This upright holds a bird's carcass while a lever in front strips the breast, and it also houses that lever. The lever is a 19.05 mm round bar on a 6.35 mm cross pin, 70 mm above the base. It reaches 426 mm above the pin and 62 mm below.

Closed, it must rest leaning back about 10° and lock with a second 6.35 mm pin, 168 mm up the bar. It then swings forward until level, its tail passing out to the rear. Leave at least 85 mm of bar free above for the hand. Both members enter the bird together, so stay within 30 × 30 mm in section.

Webs are welded flat against both sides up to a platform 54 mm above the pivot. The pivot takes 2.5 kN, and the bird bends the upright forward with 106 N·m at the platform, margins included. It meets blood and daily washing; 400 a year.

A U in 3 mm stainless 304 sheet wraps the bar, guides it sideways and carries the pivot pin in double shear. Inside it is 20.5 mm wide, for 1.45 mm of play; outside it is 26.5 × 26 mm. Bending gives 106,000 / 860 mm³ = about 123 MPa.

It leans back 10° and ends 314 mm above the pivot, which leaves 112 mm of bar for the hand. Its walls curve down to rounded shoulders that lead into the bird. The closed bar rests on the top of the back, tilted 0.6° more than the channel, so the lock holes sit 1.9 mm behind the pivot's line.

From 16 mm above the pivot down to the base the back is cut away, right through both bends, so the tail can swing out. The sheet is laser cut and bent to a 4 mm inside radius. The 6.6 mm pin holes are drilled afterwards, through both walls, to keep them in line.

CAD program (OpenSCAD, mm):

```openscad
// Channel.

$fn = 96;

SHEET_T = 3;
CHANNEL_BEND_R = 4;
LEAN = 10;
PIVOT_H = 70;
LOCK_AT = 168;  // the lock pin, from the pivot
PIN_HOLE = 6.6;
BAR_D = 19.05;
CHANNEL_W = 26.5;
CHANNEL_TOP = 314;
CHANNEL_BACK = -16;  // from the pivot
CHANNEL_FRONT = 10;
WINDOW_TOP = 16;  // above the pivot; it clears the swinging tail
SHOULDER_DROP = 18;
SHOULDER_R = 45;
SHOULDER_TIP_R = 8;
BAR_TILT = asin((-CHANNEL_BACK - SHEET_T - BAR_D / 2) / CHANNEL_TOP);
BAR_HOLES = [0, LOCK_AT];
CHANNEL_HOLES = [for (at = BAR_HOLES) [-at * sin(BAR_TILT), at * cos(BAR_TILT)]];
CHANNEL_R = CHANNEL_BEND_R + SHEET_T;
WALL_ROOT = CHANNEL_BACK + CHANNEL_R;  // where the channel's bends end
eps = 0.1;

function foot(x) = [x, -PIVOT_H / cos(LEAN) - x * tan(LEAN)];

// Points along an arc, without its end point.
function arc(center, r, from, to, steps = 32) = [
    for (i = [0 : steps - 1])
        let (a = from + (to - from) * i / steps)
            center + r * [cos(a), sin(a)]
];

// The channel from the side, about the pivot: slanted foot, window and rounded shoulder.
module channel_side() {
    heel = WALL_ROOT + SHEET_T / 2;  // the window runs right through both bends
    top = [heel, CHANNEL_TOP];
    shoulder = [CHANNEL_FRONT, CHANNEL_TOP - SHOULDER_DROP];

    // centre of the shoulder's arc
    chord = shoulder - top;
    half = norm(chord) / 2;
    center = (top + shoulder) / 2
        - [-chord[1], chord[0]] / norm(chord) * sqrt(pow(SHOULDER_R, 2) - pow(half, 2));

    // centre of the tip's rounding, tangent to the arc and to the front edge
    tip_x = CHANNEL_FRONT - SHOULDER_TIP_R;
    tip = [
        tip_x,
        center[1] + sqrt(pow(SHOULDER_R - SHOULDER_TIP_R, 2) - pow(tip_x - center[0], 2))
    ];
    start_a = atan2(top[1] - center[1], top[0] - center[0]);
    tip_a = atan2(tip[1] - center[1], tip[0] - center[0]);

    // the window's corner is the only inner one
    offset(r = -SHEET_T / 2)
        offset(delta = SHEET_T / 2)
            polygon(concat(
                arc(center, SHOULDER_R, start_a, tip_a),
                arc(tip, SHOULDER_TIP_R, tip_a, 0),
                [
                    [CHANNEL_FRONT, tip[1]],
                    foot(CHANNEL_FRONT),
                    foot(heel),
                    [heel, WINDOW_TOP],
                    [CHANNEL_BACK - eps, WINDOW_TOP],
                    [CHANNEL_BACK - eps, CHANNEL_TOP]
                ]
            ));
}

// The channel's envelope from above, inset from its outer faces, with the two back corners rounded.
module rounded_block(inset) {
    r = CHANNEL_R - inset;
    width = CHANNEL_W - 2 * inset;
    translate([CHANNEL_BACK + inset, 0])
        hull() {
            for (side = [-1, 1])
                translate([r, side * (width / 2 - r)])
                    circle(r);
            translate([r, -width / 2])
                square([2 * CHANNEL_W - r, width]);
        }
}

module pins() {
    for (p = CHANNEL_HOLES)
        translate([p[0], 0, p[1]])
            rotate([90, 0, 0])
                cylinder(d = PIN_HOLE, h = 2 * CHANNEL_W, center = true);
}

module channel() {
    difference() {
        intersection() {
            linear_extrude(2 * (CHANNEL_TOP + eps), center = true)
                difference() {
                    rounded_block(0);
                    rounded_block(SHEET_T);
                }
            rotate([90, 0, 0])
                linear_extrude(2 * CHANNEL_W, center = true)
                    channel_side();
        }
        pins();
    }
}

channel();
```
